This plate joins a motor-driven pipette to a lift's saddle; 12 a year. From the saddle's top centre, y up: saddle threads M4 at (±25.3, -16) and (±25.3, -86), 4 mm dowels at (25.3, -30) and (-25.3, -72). In front, the motor bracket (y = 190 to 205) needs M4 from behind at (±12, 197.5), the barrel holder (y = -135 to -112) at (±18, -123.5), and a 12 mm rail M3 at x = 0, y = 12 to 112, every 25. Sensors need M3 at (21, 16.5) and (21, 102). A slider, its left part covering x = -21, moves between y = 8 and 108 and must be stopped 0.5 mm below and 3 mm above. A cover, 61 mm wide inside, needs M3 in both edges at y = 70 and 170, a probe slide M4 in the right edge at y = -45 and -105. The piston pushes with up to 450 N, 44 mm in front.

Motor bracket and barrel holder push apart with 450 N, and the plate closes that loop. The force lies 49 mm from the middle of a 10 mm plate, so it bends with 22 N m. Across a pair of counterbores 46 mm of the 61 mm width remains: 46 × 10²/6 = 767 mm³, or 29 MPa. That suits aluminium.

The plate runs from y = -140 to 205, so that both blocks rest on it fully. Ten millimetres also gives the edge threads enough metal.

Saddle screws sink in from the front, clear of the moving parts. The screws for bracket and holder sink in from behind, because their blocks cover the front. Two reamed 4.03 mm holes drop over the saddle's dowels, so a refitted pipette returns to its place. Two 6 mm stop pins press in at (-21, 4.5) and (-21, 114). It is milled from both faces, the edge threads are drilled in a jig, and it is anodised.

The part in CadQuery (millimetres):

```python
"""Pipette plate."""

import cadquery as cq

SIDES = (-1, 1)
PITCH = {3: 0.5, 4: 0.7, 5: 0.8, 6: 1, 8: 1.25, 12: 1.75}
TAP_DRILL = {3: 2.5, 4: 3.3, 5: 4.2, 6: 5, 8: 6.8, 12: 10.2}
CLEAR = {3: 3.4, 4: 4.5, 5: 5.5, 6: 6.6, 8: 9, 12: 13}
COUNTERBORE = {3: 6.2, 4: 7.5, 5: 9.5, 6: 11}
DOWEL_D = 6
DOWEL_TIGHT = 5.97
SMALL_SLIP = 4.03
LEAD_IN = 0.5
SENSOR_EYE = 8
OVERRUN = 2
RAILS = {15: (15, 15, 60, 4, 9.7), 12: (12, 8, 25, 3, 3.5)}
LIFT_SADDLE = (102, 59)
LIFT_WING_SCREWS = [(u, s * 25.3) for u in (16, 86) for s in SIDES]
LIFT_WING_DOWELS = [(30, LIFT_WING_SCREWS[1][1]), (72, LIFT_WING_SCREWS[0][1])]
TOOL_T = 10
PIPETTE_Y = (-140, 205)
PIPETTE_STROKE = 60
MOUNT_T = 15
SLIDER, SLIDER_Y, PIPETTE_RAIL = (54, 40, 43), 28, (62, 125)
HOLDER = (23, 62)
HOLDER_Y = -112
PLUNGER_SENSOR_X, STOP_PIN_X, STOP_PIN_GAPS = 21, -21, (0.5, 3)  # the pins stop the slider before the piston meets the barrel's floor or leaves the barrel
SLIDE_SCREWS = (-45, -105)
PIPETTE_COVER_SCREWS = (70, 170)


def span(size, middle=0):
    return middle - size / 2, middle + size / 2


def tap(body, face, points, size, depth):
    """Blind threads; the tap drill goes three pitches further."""
    body = body.copyWorkplane(face).pushPoints(points).hole(size, depth)
    return body.copyWorkplane(face).pushPoints(points).hole(TAP_DRILL[size], depth + 3 * PITCH[size])


def counterbore(body, face, points, size, depth):
    return body.copyWorkplane(face).pushPoints(points).cboreHole(CLEAR[size], COUNTERBORE[size], depth)


def seat(body, face, points, d):
    """A bore that takes a bearing, pilot or pin, with its lead-in."""
    return body.copyWorkplane(face).pushPoints(points).cskHole(d, d + 2 * LEAD_IN, 90)


def rail_holes(size, length):
    pitch = RAILS[size][2]
    count = int((length - 12) // pitch) + 1
    return [(k - (count - 1) / 2) * pitch for k in range(count)]


def tool_plate_screws():
    return [(v, -u) for u, v in LIFT_WING_SCREWS]


def mount_screws():
    return [(s * 12, PIPETTE_Y[1] - MOUNT_T / 2) for s in SIDES]


def holder_screws():
    return [(s * 18, HOLDER_Y - HOLDER[0] / 2) for s in SIDES]


def plunger_sensors():
    """Home, at the slider's lower edge, and the upper limit; the first is turned round."""
    low, high = span(SLIDER[1], SLIDER_Y)
    return [(PLUNGER_SENSOR_X, low + STOP_PIN_GAPS[0] + SENSOR_EYE), (PLUNGER_SENSOR_X, high + PIPETTE_STROKE + OVERRUN - SENSOR_EYE)]


def stop_pins():
    low, high = span(SLIDER[1] + DOWEL_D, SLIDER_Y)
    return [(STOP_PIN_X, low - STOP_PIN_GAPS[0]), (STOP_PIN_X, high + PIPETTE_STROKE + STOP_PIN_GAPS[1])]


half = LIFT_SADDLE[1] / 2 + 1
top = cq.Workplane("XY", origin=(0, 0, TOOL_T))
bottom = cq.Workplane("YX")  # looks down; its points are (y, x)
right = cq.Workplane("YZ", origin=(half, 0, TOOL_T / 2))
left = cq.Workplane("ZY", origin=(-half, 0, TOOL_T / 2))

plate = (
    cq.Workplane("XY")
    .center(0, sum(PIPETTE_Y) / 2)
    .box(2 * half, PIPETTE_Y[1] - PIPETTE_Y[0], TOOL_T, centered=(True, True, False))
)
plate = counterbore(plate, top, tool_plate_screws(), 4, 4.5)
plate = seat(plate, bottom, [(-u, v) for u, v in LIFT_WING_DOWELS], SMALL_SLIP)
plate = counterbore(plate, bottom, [(y, x) for x, y in mount_screws() + holder_screws()], 4, 4.5)
plate = (
    plate.copyWorkplane(top)
    .pushPoints([(0, PIPETTE_RAIL[0] + y) for y in rail_holes(12, PIPETTE_RAIL[1])])
    .hole(3)
)
plate = tap(plate, left, [(0, y) for y in PIPETTE_COVER_SCREWS], 3, 7)
plate = tap(plate, right, [(y, 0) for y in PIPETTE_COVER_SCREWS], 3, 7)
plate = tap(plate, right, [(y, 0) for y in SLIDE_SCREWS], 4, 9)
plate = plate.copyWorkplane(top).pushPoints(plunger_sensors()).hole(3)
plate = seat(plate, top, stop_pins(), DOWEL_TIGHT)

result = plate
```
